Wanted: a retainer that a ten-year-old can push on to a 2 mm plated steel end with finger and thumb, and pull off again for repairs. One toy uses twelve, which makes 240,000 a year.

The steel ends have 0.3 mm chamfers and offer at least 4.2 mm of length. On some, the part stops against a 45° cone that grows from 2 to 2.9 mm, and it should seat there squarely. Beside it, a plywood plate with a hole of up to 3.3 mm, or a plastic bush 5 mm across, rubs on its face.

Walking pushes it along the steel with about 1 N. In one place a knock on the toy's foot can pull with about 19 N. It should be easy to see on a desk or on the floor.

Soft LDPE lets a child's fingers do the pressing, and it can be moulded in a bright orange. A metal clip would need pliers.

The bore is 1.9 mm, 0.1 mm under the steel. Over the 2.9 mm between its chamfers it grips with roughly 5.5 MPa × 18 mm² × 0.3 = 30 N when new. That covers the 19 N knock at the nominal size, but a bore 0.05 mm wider holds only half as much, and the plastic relaxes. So a hard knock may shift a collar, and it has to be pushed back. Walking needs only 1 N.

At 5 mm across, with rounded edges, its flat face still covers the largest hole by 0.4 mm all round. It is 3.5 mm long, which fits the shortest steel end. Both mouths have 0.3 mm chamfers: they lead it on and seat on the cone, and either end can go first. The mould parts at half length.

The part in FreeCAD (millimetres):

```python
"""Collar."""

import math

import FreeCAD as App
import Part
from FreeCAD import Vector

SHAFT_D = 2
PRESS = 0.1  # by which a moulded bore is under its steel
PRESS_D = SHAFT_D - PRESS
LEAD_IN = 0.3
DRAFT = 1
COLLAR_D = 5
COLLAR_L = 3.5
EDGE_R = 0.4


def rims(part, diameter):
    """The round edges of that diameter."""
    return [e for e in part.Edges if isinstance(e.Curve, Part.Circle) and abs(2 * e.Curve.Radius - diameter) < 1e-3]


end_d = COLLAR_D - COLLAR_L * math.tan(math.radians(DRAFT))
lower = Part.makeCone(end_d / 2, COLLAR_D / 2, COLLAR_L / 2)
upper = Part.makeCone(COLLAR_D / 2, end_d / 2, COLLAR_L / 2, Vector(0, 0, COLLAR_L / 2))
collar = lower.fuse(upper).removeSplitter()
collar = collar.makeFillet(EDGE_R, rims(collar, end_d))
collar = collar.cut(Part.makeCylinder(PRESS_D / 2, COLLAR_L))
collar = collar.makeChamfer(LEAD_IN, rims(collar, PRESS_D))

result = collar
Part.show(result)
```
